Molten solder rises through a nozzle and falls back round it. A sleeve must guide hot nitrogen up round the nozzle and lead the falling solder back to the pot.

Heights count from the pot lid's top, on the nozzle's axis.
- The lid has a 32 mm hole and three M3 threads on a 53 mm circle, at 60, 180 and 300° from the right, turning toward the rear.
- The riser is 20 mm across up to height 48. The nozzle is at most 14 mm across and ends at 74 in an 8 mm tip.
- A box spanner for 12 mm flats must reach the nozzle from above.
- A gas heater screws in at height 29, at 60°, with an M10 nose 6 mm long.
- The deck's opening is 56 mm wide, and its top is at height 55.
- Board ledges sweep past at 75.5.
- Temperatures reach 330 °C. 200 a year.

Everything here is round the nozzle's axis except the gas port and the screw holes, so I turn the sleeve from stainless 304. It stands the heat and meets only falling solder.

The bore is 32 mm, like the lid's hole, so solder runs straight down past the 20 mm riser without a step to freeze on. At the top a 3 mm lip narrows it to 26 mm. That gathers the nitrogen round the tip, yet leaves 9 mm on each side for the overflow and lets the spanner in.

Outside it is 44 mm across, which leaves 6 mm to the deck's opening on each side. The wall is then 6 mm, just the length of the heater's thread. Above the deck it tapers, and it ends at 72 mm: 2 mm under the tip and 3.5 mm under the ledges. A flange 62 mm across and 3 mm thick takes the three screws.

CAD program (FreeCAD, mm):

```python
"""Nozzle shroud."""

import math
import FreeCAD as App
import Part
from FreeCAD import Vector

UP = Vector(0, 0, 1)
RIGHT = Vector(1, 0, 0)
CLEAR = {3: 3.4, 4: 4.5, 5: 5.5, 6: 6.6, 10: 11}
DECK_T = 1.0
FLOOR_Z = 73.5
TOP_Z = 221
DECK_Z = TOP_Z + DECK_T
POT_H = 58
FOIL_T = 0.5
POT_FOOT_H = 20
JACKET_T = 1
HEATER_WEB = 10
HEATER_TOP = FLOOR_Z + JACKET_T + POT_FOOT_H + HEATER_WEB
POT_Z = HEATER_TOP + FOIL_T
LID_Z = POT_Z + POT_H
LID_T = 4
LID_TOP = LID_Z + LID_T
SHROUD_D, SHROUD_TOP_D, SHROUD_TOP_Z, SHROUD_BORE, SHROUD_MOUTH, SHROUD_FLANGE = 44, 37, 239, 32, 26, (62, 3)
SHROUD_SCREWS = [(26.5 * math.cos(math.radians(a)), 26.5 * math.sin(math.radians(a))) for a in (60, 180, 300)]
GAS_HEATER_Z = 196
GAS_HEATER_TURN = 60


def turned(profile):
    """Revolves (diameter, z) corners about z."""
    points = [Vector(d / 2, 0, z) for d, z in profile]
    half = Part.Face(Part.makePolygon(points + points[:1]))
    return half.revolve(Vector(0, 0, 0), UP, 360)


SHROUD_L, SHROUD_LIP = SHROUD_TOP_Z - LID_TOP, 3
SHROUD_PROFILE = [(SHROUD_FLANGE[0], 0), SHROUD_FLANGE, (SHROUD_D, SHROUD_FLANGE[1]), (SHROUD_D, DECK_Z - LID_TOP), (SHROUD_TOP_D + 2, SHROUD_L - 1.5), (SHROUD_TOP_D - 1, SHROUD_L)]

shroud = turned([(SHROUD_BORE, 0), *SHROUD_PROFILE, (SHROUD_MOUTH, SHROUD_L), (SHROUD_MOUTH, SHROUD_L - SHROUD_LIP), (SHROUD_BORE, SHROUD_L - SHROUD_LIP)])
for x, y in SHROUD_SCREWS:
    shroud = shroud.cut(Part.makeCylinder(CLEAR[3] / 2, SHROUD_FLANGE[1], Vector(x, y, 0)))

# hot nitrogen enters here, and keeps riser and nozzle above the melting point
gas_hole = Part.makeCylinder(10 / 2, SHROUD_D / 2, Vector(SHROUD_D / 4, 0, GAS_HEATER_Z - LID_TOP), RIGHT)
gas_hole.rotate(Vector(0, 0, 0), UP, GAS_HEATER_TURN)
shroud = shroud.cut(gas_hole)

result = shroud
Part.show(result)
```
